- One of three jaws that a scroll moves in a pipe chuck. This one slides along the 90 degree radius.
- Datum: the chuck's axis and face; depths go into the face.
- Its way is 55 mm wide and 55.5 deep. Ribs at depth 16 to 30 narrow it to 35 mm.
- The scroll's spiral has 20 mm pitch and a 9.8 mm rib at depth 46 to 55, from radius about 321 to 446. With the jaw's inner end at radius 140, the gaps' middles lie on this radius at 341, 361 and so on.
- Inner end travels from radius 9, where the three jaws close on each other at 120 degrees, to 280.
- Bolt-on jaws fit on its front: M16 at 38.1 mm pitch, a 13 mm lengthwise key and 19 mm cross keys.
- Grip: up to 28 kN. It must not slip round the pipe.
- Grit and dross; greased. Ten a year.

Sliding ways in grit want a hard skin, and gripping shocks want a tough core. 16MnCr5 gives both: milled from the solid, case hardened, then ground.

The body is 323 mm long and stands 10 mm proud of the face. Side grooves run on the way's ribs with 0.25 mm of play. Eight M16 holes, a lengthwise groove 13 mm wide and cross grooves 19 mm wide take the bolt-on jaws.

The nose is bevelled at 60 degrees to the jaw's length, so three noses meet flat at radius 9. Seven serrations across it run along the pipe and resist its turning.

The first tooth is 61 mm from the inner end, which puts this jaw in step with the spiral. Each tooth's two faces have different radii, to pass both the tightest and the widest turn. One tooth alone, 9.9 × 54.9 mm, sees 28,000 / 543 = 52 MPa in shear. When shut, the body barely reaches the spiral, so a 24 mm tail under the ribs carries the teeth further out.

CAD program (build123d, mm):

```python
"""First jaw. x = 0 is its inner end, not the chuck's axis, and x runs outward; z = 0 is the chuck's face, and depths are negative."""

import math
from build123d import *

def tan(degrees):
    return math.tan(math.radians(degrees))


PITCH = {5: 0.8, 6: 1, 8: 1.25, 10: 1.5, 12: 1.75, 16: 2, 20: 2.5}
JAW_ANGLES = (90, 210, 330)
JAW_R = 140
JAW_L, JAW_W, JAW_TOP, NOSE_BEVEL = 323, 55, 10, 12
JAW_NOSE = (NOSE_BEVEL / tan(60), NOSE_BEVEL)
JAW_HOLES, JAW_THREAD, JAW_TAP = [21 + k * 38.1 for k in range(8)], 16, 25
CROSS_GROOVE, LONG_GROOVE = (19, 8), (13, 6)
GUIDE_W, GUIDE = 35, (16, 30)  # between the ribs; their depths
JAW_BOTTOM = 45.5
TOOTH_END = 54.5
JAW_PLAY = 0.1
FIRST_TOOTH = 60
SERRATIONS, SERRATION_PITCH, SERRATION_W, SERRATION_DEPTH = 7, 4, 2.5, 1.5  # in the noses, along the pipe
JAW_TAIL, TAIL_TOP = 24, 31  # under the guide ribs the toothed foot runs on, so that each jaw has a tooth between two turns of the spiral when shut
SPIRAL_PITCH = 20
SPIRAL_START = 326
JAW_TOOTH = 9.9
SCROLL_D = 900


def spiral(angle):
    """Radius of the middle of the scroll's rib."""
    return SPIRAL_START + SPIRAL_PITCH * angle / 360


UP = (Align.CENTER, Align.CENTER, Align.MIN)
DOWN = (Align.CENTER, Align.CENTER, Align.MAX)
CUT = Mode.SUBTRACT


def rod(d, z0, z1, mode=Mode.ADD):
    with Locations((0, 0, z0)):
        Cylinder(d / 2, z1 - z0, align=UP, mode=mode)


def block(w, h, z0, z1, mode=Mode.ADD):
    with Locations((0, 0, z0)):
        Box(w, h, z1 - z0, align=UP, mode=mode)


def drilled(d, depth):
    """A blind hole down from each location, with the drill's point."""
    rod(d, -depth, 0, CUT)
    with Locations((0, 0, -depth)):
        Cone(0, d / 2, d / 2 / tan(59), align=DOWN, mode=CUT)


def tap_drill(d, pitch=None):
    return round(d - (pitch or PITCH[d]) + 0.001, 1) if d != 12 or pitch else 10.2


def tapped(d, depth):
    """A blind thread down from each location, drilled three pitches deeper."""
    drilled(tap_drill(d), depth + 3 * PITCH[d])
    rod(d, -depth, 0, CUT)


def jaw_teeth(number):
    """The teeth under a jaw, which fit the spiral from its tightest to its widest turn. Each jaw's lie a third of a pitch further out."""
    first = (spiral(JAW_ANGLES[number - 1]) + SPIRAL_PITCH / 2 - JAW_R - FIRST_TOOTH) % SPIRAL_PITCH + FIRST_TOOTH
    lean = SPIRAL_PITCH / 2 / math.pi
    with BuildSketch(mode=Mode.PRIVATE) as tooth:
        with Locations((JAW_TOOTH / 2 - SPIRAL_START, lean)):
            Circle(SPIRAL_START)
        with Locations((-JAW_TOOTH / 2 - SCROLL_D / 2, lean)):
            Circle(SCROLL_D / 2, mode=CUT)
        Rectangle(SPIRAL_PITCH, JAW_W - JAW_PLAY, mode=Mode.INTERSECT)
    with BuildSketch(mode=Mode.PRIVATE) as teeth:
        with Locations([(first + k * SPIRAL_PITCH, 0) for k in range(int((JAW_L + JAW_TAIL - first - JAW_TOOTH / 2) / SPIRAL_PITCH) + 1)]):
            add(tooth.sketch_local)
    return teeth.sketch_local


GUIDE_PLAY = 0.25
SERRATION_Y = [(k - (SERRATIONS - 1) / 2) * SERRATION_PITCH for k in range(SERRATIONS)]
number = 1

half = (JAW_W - JAW_PLAY) / 2
with BuildPart() as jaw:
    with BuildSketch(Plane.XY.offset(-JAW_BOTTOM)):
        Polygon((0, JAW_NOSE[1] - half), (JAW_NOSE[0], -half), (JAW_L, -half), (JAW_L, half), (JAW_NOSE[0], half), (0, half - JAW_NOSE[1]), align=None)
        with Locations([(0, y) for y in SERRATION_Y]):
            Rectangle(2 * SERRATION_DEPTH, SERRATION_W, mode=CUT)
    extrude(amount=JAW_BOTTOM + JAW_TOP)
    with Locations([(JAW_L / 2, side * (GUIDE_W + JAW_W - 2 * GUIDE_PLAY) / 2) for side in (-1, 1)]):
        block(JAW_L, JAW_W, -GUIDE[1] - GUIDE_PLAY / 2, -GUIDE[0] + GUIDE_PLAY / 2, CUT)
    with Locations((JAW_L / 2, 0)):
        block(JAW_L, LONG_GROOVE[0], JAW_TOP - LONG_GROOVE[1], JAW_TOP, CUT)
    with Locations([(x, 0) for x in JAW_HOLES[1:-1]]):
        block(CROSS_GROOVE[0], JAW_W, JAW_TOP - CROSS_GROOVE[1], JAW_TOP, CUT)
    with Locations((JAW_HOLES[0], 0), (JAW_HOLES[-1], 0)):
        rod(CROSS_GROOVE[0], JAW_TOP - CROSS_GROOVE[1], JAW_TOP, CUT)
    with Locations([(x, 0, JAW_TOP) for x in JAW_HOLES]):
        tapped(JAW_THREAD, JAW_TAP)
    with Locations((JAW_L + JAW_TAIL / 2, 0)):
        block(JAW_TAIL, 2 * half, -JAW_BOTTOM, -TAIL_TOP)
    extrude(Pos(0, 0, -TOOTH_END) * jaw_teeth(number), TOOTH_END - JAW_BOTTOM, dir=(0, 0, 1))

result = jaw.part
```
